The mast of a store robot carries about 18 kg of cameras, lamps and covers that face a shelf. Heights are from its lower end, in mm; sideways positions from its middle.

- Foot: plug 52 x 111.5, 70 high, with M8 threads behind the wall away from the shelf, at ±36, heights 31 and 59.
- Same wall: M5 screws at ±40, height 417, and ±15, height 1,521.
- Shelf side: a tray, 1 mm off, with M5 screws at ±20, heights 179, 559, 869, 1,189, 1,519.
- The tray's nuts stand 1.5 mm toward the mast: on the middle line 28 above and below 99, 407, 715, 1,029, 1,344; 51.5 frontward at 92, 412, 668, 796, 1,116, 1,372; 33.5 frontward at 1,499.
- Front and rear walls: four M5 screws each, 26 x 44 about height 1,510, centred 4 away from the shelf.
- 50 N toward or from the shelf at 1,539 moves that point under 3 mm.
- Room: 90 x 260.
- 150 a year.

A closed box is stiff both ways and in twist, and it can be bought as a length. I take rectangular tube 120 x 60 x 3 mm in 6063-T6, saw it to 1,549 mm and drill it.

The push bends it the weak way, across the 60 mm. Clamped at the plug's top, 1,469 mm below the load, it moves 50 x 1,469³ / (3 x 69,500 x 664,000) = 1.1 mm, holes not counted. The stress is about 3 MPa, so stiffness sets the section.

A 3 mm wall is thin for M5 threads, so 7 mm holes take blind rivet nuts. Their heads stand 1 mm proud, which gives the tray its 1 mm gap. The tray's own nuts are 1.5 mm high and would touch the wall, so each has an 8.5 mm clearance hole. Four 9 mm holes take the foot's M8 screws.

The part in build123d (millimetres):

```python
"""Spine.

Heights here are from the floor: the mast's lower end is at z = 241. Its middle is at x = 184, y = 0; the shelf is toward +x, the front toward -y.
"""

import math
from build123d import *

WALL = 3  # formed covers
SKIRT_TOP = 232
HEAD_EYE_X = 180
POD_TILT = 48
LAMP_Y, LAMP_Z, LAMP_PITCH, LAMPS_A_BOARD = -72, 301, 64, 11
HEAD_LAMP_Y, HEAD_LAMP_Z, HEAD_LAMP_PITCH, HEAD_LAMP_ROWS = (-88, -50), 1712, 56, 5
DEPTH_Z = (340, 648, 956, 1270, 1585, 1918)
PLATE_T, SHEET_T, UPPER_DECK_T = 12, 2, 3
DECK_Z = SKIRT_TOP - WALL - PLATE_T
UPPER_Z = 630
DECK_TOP = DECK_Z + PLATE_T
UPPER_TOP = UPPER_Z + UPPER_DECK_T
SPINE_X, SPINE_W, SPINE_WALL, SPINE_R, SPINE_TOP = (154, 214), 120, 3, 4, 1790
RIVET_HOLE, RIVET_HEAD = 7, 1  # blind rivet nuts M5; what is screwed to the spine bears on their heads
TRAY_BACK = SPINE_X[1] + RIVET_HEAD
FOOT_T = 12
SPINE_SCREW_Z = (272, 300)
TRAY_X = TRAY_BACK + SHEET_T
TRAY_SCREW_Z = (420, 800, 1110, 1430, 1760)
BRACE_HOLES = (25, 80)
LAMP_BOARD = (50, 690)
HEAD_LAMP_BOARD = (80, 284)
DEPTH_EARS = 56
HIGH = (Align.CENTER, Align.CENTER, Align.MAX)
SIDES = (1, -1)
UP = (0, 0, 1)
LEFT = (1, 0, 0)
RIGHT = (-1, 0, 0)
REAR = (0, 1, 0)


def sin(degrees):
    return math.sin(math.radians(degrees))


def cos(degrees):
    return math.cos(math.radians(degrees))


def rounded(size, at=(0, 0)):
    """A rounded rectangle (width, height, radius) about a point."""
    with BuildSketch() as outline:
        with Locations(at):
            RectangleRounded(*size)
    return outline.sketch.face()


def facing(way, *points):
    """Places at the points, their z along way."""
    return [Plane(point, z_dir=way).location for point in points]


def level(z, points, way=UP):
    return facing(way, *[(x, y, z) for x, y in points])


def grid(dx, dy, at=(0, 0)):
    """The corners of a rectangle about a point; its ends, if one side is 0."""
    return list(dict.fromkeys((at[0] + i * dx / 2, at[1] + j * dy / 2) for i in SIDES for j in SIDES))


def on(places, others):
    """Each of others, in the frame of each of places."""
    return [place * other for place in places for other in others]


def drill(places, d, depth):
    """Holes in the piece being built. One at a thread's major diameter is tapped through."""
    with Locations(*places):
        Cylinder(d / 2, depth, align=HIGH, mode=Mode.SUBTRACT)


def grown(size, by):
    return (size[0] + 2 * by, size[1] + 2 * by, size[2] + by)


def walk(start, *legs):
    """Corners of a path from its legs: (length, heading in degrees)."""
    points = [start]
    for length, heading in legs:
        points.append((points[-1][0] + length * cos(heading), points[-1][1] + length * sin(heading)))
    return points


LAMPS = [(LAMP_Y, LAMP_Z + k * LAMP_PITCH) for k in range(2 * LAMPS_A_BOARD)]
HEAD_LAMPS = [(y, HEAD_LAMP_Z + k * HEAD_LAMP_PITCH) for y in HEAD_LAMP_Y for k in range(HEAD_LAMP_ROWS)]
LOOK_DOWN = 35
HEAD_BRACKET = walk((SPINE_W / 2 + RIVET_HEAD + SHEET_T, 1715), (180, 90), (52, 30), (30, 90), (33, 90 - LOOK_DOWN))
POD_BRACKET = walk((SHEET_T, 1748), (34, 90), (63, 90 - POD_TILT))


def on_leg(path, leg, along):
    """A place on the looking side of a bracket's leg, y along the leg."""
    (y0, z0), (y1, z1) = path[leg : leg + 2]
    way = Vector(0, y1 - y0, z1 - z0).normalized()
    return Plane(Vector(0, y0, z0) + way * along, RIGHT, Vector(RIGHT).cross(way)).location


def foot_holes(path, apart, along=14):
    return on([on_leg(path, 0, along)], level(0, grid(apart, 0)))


HEAD_FEET = on([on_leg(HEAD_BRACKET, 0, 36)], level(0, grid(26, 44)))
POD_FEET = foot_holes(POD_BRACKET, 30)
HEAD_BRACKETS = [Pos(HEAD_EYE_X, 0) * Rot(0, 0, turn) for turn in (180, 0)]
POD_BRACKET_AT = Pos(SPINE_X[0] - RIVET_HEAD, 0) * Rot(0, 0, 90)
SPINE_Z = DECK_TOP + FOOT_T
SPINE_SCREWS = facing(RIGHT, *[(SPINE_X[0], y, z) for y in (-36, 36) for z in SPINE_SCREW_Z])
BRACE_X = SPINE_X[0] - RIVET_HEAD
BRACE_BOLTS = grid(0, BRACE_HOLES[1], (BRACE_X - BRACE_HOLES[0], 0))
BRACE_SCREWS = facing(RIGHT, *[(BRACE_X, y, UPPER_TOP + BRACE_HOLES[0]) for _, y in BRACE_BOLTS])


def on_tray(y, z):
    """A place on the optics tray, looking at the shelf, y upward."""
    return Plane((TRAY_X, y, z), REAR, LEFT).location


def lamp_holes(size):
    return [(side * (size[0] / 2 - 4.5), y) for side in SIDES for y in ((-288, 32, 288) if size == LAMP_BOARD else (-84, 84))]


TRAY_SCREWS = [on_tray(side * 20, z) for side in SIDES for z in TRAY_SCREW_Z]
LAMP_SEATS = [on_tray(*LAMPS[k * LAMPS_A_BOARD + LAMPS_A_BOARD // 2]) for k in range(2)]
HEAD_LAMP_SEAT = on_tray(sum(HEAD_LAMP_Y) / 2, HEAD_LAMPS[HEAD_LAMP_ROWS // 2][1])
DEPTH_SEATS = [on_tray(0, z) * Rot(0, 0, -90) for z in DEPTH_Z]
LAMP_SCREWS = [*on(LAMP_SEATS, level(0, lamp_holes(LAMP_BOARD))), *on([HEAD_LAMP_SEAT], level(0, lamp_holes(HEAD_LAMP_BOARD)))]
DEPTH_SCREWS = on(DEPTH_SEATS, level(0, grid(DEPTH_EARS, 0)))
ON_SPINE = [Pos(0, 0, -SHEET_T - RIVET_HEAD)]
RIVET_NUTS = on(TRAY_SCREWS + on(HEAD_BRACKETS, HEAD_FEET) + on([POD_BRACKET_AT], POD_FEET), ON_SPINE) + on(BRACE_SCREWS, [Pos(0, 0, -RIVET_HEAD)])

size, middle = (SPINE_X[1] - SPINE_X[0], SPINE_W, SPINE_R), (sum(SPINE_X) / 2, 0)
with BuildPart() as spine:
    with BuildSketch(Plane.XY.offset(SPINE_Z)):
        add(rounded(size, middle))
        add(rounded(grown(size, -SPINE_WALL), middle), mode=Mode.SUBTRACT)
    extrude(amount=SPINE_TOP - SPINE_Z)
    drill(SPINE_SCREWS, 9, SPINE_WALL)
    drill(RIVET_NUTS, RIVET_HOLE, SPINE_WALL)
    drill(on(DEPTH_SCREWS + LAMP_SCREWS, ON_SPINE), 8.5, SPINE_WALL)  # room for the tray's clinch nuts

result = spine.part
```
